A robot lays sample parts in a removable plastic tray. This piece holds that tray on the deck, always in the same place and the same way round.

The tray measures 209 x 249 x 8 mm. Its corners are rounded by 11.5 mm, and one is cut off at 45°, about 20 mm along each side. Its top must lie 19 mm above the deck. Someone lifts it out by hand once a shift, full of parts, so fingers have to get under it.

The deck is flat steel, 15 mm thick, with four M6 threads on 166 x 206 mm about the tray's middle. Around the same middle, 240 x 300 mm of deck is free.

Loads are under 2 kg, plus a knock now and then. The hall is dry. Make 60 a year.

The tray must repeat its place to a fraction of a millimetre, so the frame is milled from aluminium plate, 230 x 270 x 20 mm, and anodised against wear.

The recess is 210 x 250 mm, which leaves the tray 0.5 mm of play on each side. It is 9 mm deep, so the floor lies 11 mm above the deck and puts the tray's top at 19. The rim stands 1 mm higher and shields the tray's edge. One corner of the recess is filled in at 45°, so the tray goes in one way only.

Two notches, 30 mm wide, cut through the rim in the middle of opposite sides and run 9.5 mm in under the tray. They go 6 mm below its underside, enough for fingertips.

The four M6 screws are countersunk into the recess's floor, so the tray lies flat over their heads. The 10 mm rim keeps the whole frame inside the free deck.

CAD program (build123d, mm):

```python
"""Nest."""

import math
from functools import cache
from build123d import *

CLEAR = {3: 3.4, 4: 4.5, 5: 5.5, 6: 6.6, 8: 9, 16: 17.5}
SUNK_HEAD = 2.24  # diameters, ISO 10642
NEST_L = 230
NEST_W = 270
NEST_T = 20
NEST_RIM = 10
NEST_DEPTH = 9
NEST_R = 12
NEST_KEY, NEST_NOTCH, NEST_NOTCH_L, NEST_NOTCH_R, NEST_NOTCH_Z = 20, 30, 40, 10, 5
NEST_SCREWS = [(u * (NEST_L / 2 - 32), v * (NEST_W / 2 - 32)) for u in (-1, 1) for v in (-1, 1)]
CUT = Mode.SUBTRACT
ORIGIN = [(0, 0)]


def pad(length, width, z0, z1, points=ORIGIN, r=0, plane=Plane.XY, mode=Mode.ADD, taper=0):
    """Rectangles round the points, extruded from z0 to z1."""
    with BuildSketch(plane.offset(z0)) as outline:
        with Locations(*points):
            RectangleRounded(length, width, r) if r else Rectangle(length, width)
    extrude(outline.sketch, abs(z1 - z0), dir=plane.z_dir * math.copysign(1, z1 - z0), mode=mode, taper=taper)


def countersink(size, z0, z1, points, plane=Plane.XY):
    """Clearance holes from z0 to z1 with a seat for ISO 10642 at z0."""
    mouth = SUNK_HEAD * size
    for u, v in points:
        turned([(0, 0), (mouth / 2, 0), (CLEAR[size] / 2, (mouth - CLEAR[size]) / 2), (CLEAR[size] / 2, abs(z1 - z0)), (0, abs(z1 - z0))], CUT,
               Plane(plane.from_local_coords((u, v, z0)), z_dir=plane.z_dir * math.copysign(1, z1 - z0)))


def outline(points, plane=Plane.XY):
    """A closed sketch; a point's third number rounds that corner."""
    with BuildSketch(plane) as sketch:
        Polygon(*[p[:2] for p in points], align=None)
        for x, y, r in (p for p in points if len(p) > 2):
            fillet(sketch.vertices().sort_by_distance((x, y, 0))[0], r)
    return sketch.sketch


def turned(profile, mode=Mode.ADD, plane=Plane.XY):
    """A profile of (radius, height), revolved about the plane's normal."""
    revolve(outline(profile, Plane(plane.origin, plane.x_dir, -plane.y_dir)), Axis(plane.origin, plane.z_dir), mode=mode)


def nest_recess(less=0):
    """One corner is cut off, so that the insert goes in one way only."""
    x, y, r = NEST_L / 2 - NEST_RIM - less, NEST_W / 2 - NEST_RIM - less, max(NEST_R - less, 1)
    key = NEST_KEY - less * (2 - math.sqrt(2))
    keyed = [(x, y - key, r), (x - key, y, r)] if key > 2 else [(x, y, max(r, 3))]
    return outline([(-x, -y, r), (x, -y, r), *keyed, (-x, y, r)])


NEST_NOTCHES = [(u * NEST_L / 2, 0) for u in (-1, 1)]


@cache
def make_nest():
    """The frame for the insert."""
    with BuildPart() as nest:
        pad(NEST_L, NEST_W, 0, NEST_T, r=6)
        extrude(Pos(0, 0, NEST_T - NEST_DEPTH) * nest_recess(), NEST_DEPTH, mode=CUT)
        pad(NEST_NOTCH_L, NEST_NOTCH, NEST_NOTCH_Z, NEST_T, NEST_NOTCHES, NEST_NOTCH_R, mode=CUT)
        countersink(6, NEST_T - NEST_DEPTH, 0, NEST_SCREWS)
    return nest.part


result = make_nest()
```
